Nitrogen at 1.5 bar reaches a vacuum pump through two solenoid valves in parallel, one for a steady purge and one for venting. We need the manifold that carries them, 400 a year. Lengths run outward from a flat pad on the pump's column.

- Pad: a 4 mm hole, 3.5 mm below centre, leads into the vacuum. Two M4 threads lie 15.5 mm either side of centre.
- Above: the pump's base, 20 mm over the centre line, reaches out to 110 mm. The supply fitting, G1/4 with an 8 mm thread, must stand outside it.
- Valves: flange 22 mm along the block and 25 mm high. From each one's centre, the inlet is 4 mm outward and 3.5 up, and the outlet 4 mm inward and 3.5 down. M3 screws sit 7.5 inward, 8.5 up, and 7.5 outward, 8.5 down.
- Each valve's outlet needs a screw-in M3 orifice, 4 mm long.

Two valves in parallel need one supply passage and one outlet passage that never meet. I drill them side by side in a bar of 6061-T6: 4 mm bores, 3.5 mm above and below the centre line, with 3 mm of metal between. Both are straight and start from an end face, so no cross-hole needs plugging.

The bar is turned to 32 mm with a 39 mm foot, then milled to 22 mm wide, which gives the valves a flat side. It's 118 mm long, so the body of the G1/4 fitting stands outside the base. Valve centres at 74 and 97 mm leave 1 mm between the flanges.

The supply bore goes 42 mm in from the outer end, the outlet bore 95 mm in from the pad. Ports of 2.5 mm join them to the valves, and each outlet port is tapped M3 for its orifice. On the pad side, a 9 mm recess, 1.5 mm deep, holds an O-ring round the outlet. Two M4 screws pass through the foot.

The model, in CadQuery:

```python
"""Purge block. z runs outward from the pad, and y points up."""

import cadquery as cq

PITCH = {3: 0.5, 4: 0.7, 5: 0.8, 6: 1, 8: 1.25, 16: 2}
CLEAR = {3: 3.4, 4: 4.5, 5: 5.5, 6: 6.6, 8: 9, 16: 17}

PAD_BOLT = 15.5
BLOCK_D = 32
BLOCK_W = 22
BLOCK_L = 118
BLOCK_FOOT_D = 39
BLOCK_FOOT_H = 6
GALLERY_D, GALLERY_Y, PORT_D, PORT_X, BLOCK_SEAL_D, BLOCK_SEAL_H, BLOCK_BOLTS = 4, 3.5, 2.5, 4, 9, 1.5, [(-PAD_BOLT, 0), (PAD_BOLT, 0)]
G14_D = 13.157
G14_CORE = 11.8
G14_L = 10
VALVE_AT = (74, 97)
VALVE_BOLTS = [(-7.5, 8.5), (7.5, -8.5)]
PORTS = [(PORT_X, GALLERY_Y), (-PORT_X, -GALLERY_Y)]  # in, out
ORIFICE_TAP = (3, 5.5)
VALVE_FACES = [cq.Plane(origin=(-BLOCK_W / 2, 0, s), xDir=(0, 0, 1), normal=(-1, 0, 0)) for s in VALVE_AT]
VALVE_TAPS = (3, 7)
GALLERY_IN, GALLERY_OUT = BLOCK_L - VALVE_AT[0] - PORT_X + 2, VALVE_AT[1] - PORT_X + 2


def core_depth(d, depth):
    return depth + 3 * PITCH[d]


part = (
    cq.Workplane("XY")
    .circle(BLOCK_D / 2)
    .extrude(BLOCK_L)
    .intersect(cq.Workplane("XY").box(BLOCK_W, BLOCK_FOOT_D, BLOCK_L, centered=(True, True, False)))
    .union(cq.Workplane("XY").circle(BLOCK_FOOT_D / 2).extrude(BLOCK_FOOT_H))
)

# foot: bolts, seal and outlet gallery
part = (
    part.copyWorkplane(cq.Workplane("XY"))
    .pushPoints(BLOCK_BOLTS)
    .circle(CLEAR[4] / 2)
    .cutBlind(BLOCK_FOOT_H)
    .pushPoints([(0, -GALLERY_Y)])
    .circle(BLOCK_SEAL_D / 2)
    .cutBlind(BLOCK_SEAL_H)
    .pushPoints([(0, -GALLERY_Y)])
    .circle(GALLERY_D / 2)
    .cutBlind(GALLERY_OUT)
)

# outer end: G1/4 port and inlet gallery
part = (
    part.copyWorkplane(cq.Workplane("XY", origin=(0, 0, BLOCK_L)))
    .pushPoints([(0, 0)])
    .hole(G14_D, G14_L)
    .pushPoints([(0, 0)])
    .hole(G14_CORE, G14_L + 4)
    .pushPoints([(0, GALLERY_Y)])
    .hole(GALLERY_D, GALLERY_IN)
)

# valve faces: ports, tapped bolt holes and orifice taps
for face in VALVE_FACES:
    part = (
        part.copyWorkplane(cq.Workplane(face))
        .pushPoints(PORTS)
        .hole(PORT_D, BLOCK_W / 2)
        .pushPoints(VALVE_BOLTS)
        .hole(*VALVE_TAPS)
        .pushPoints(VALVE_BOLTS)
        .hole(VALVE_TAPS[0] - PITCH[VALVE_TAPS[0]], core_depth(*VALVE_TAPS))
        .pushPoints(PORTS[1:])
        .hole(*ORIFICE_TAP)
    )

result = part
```
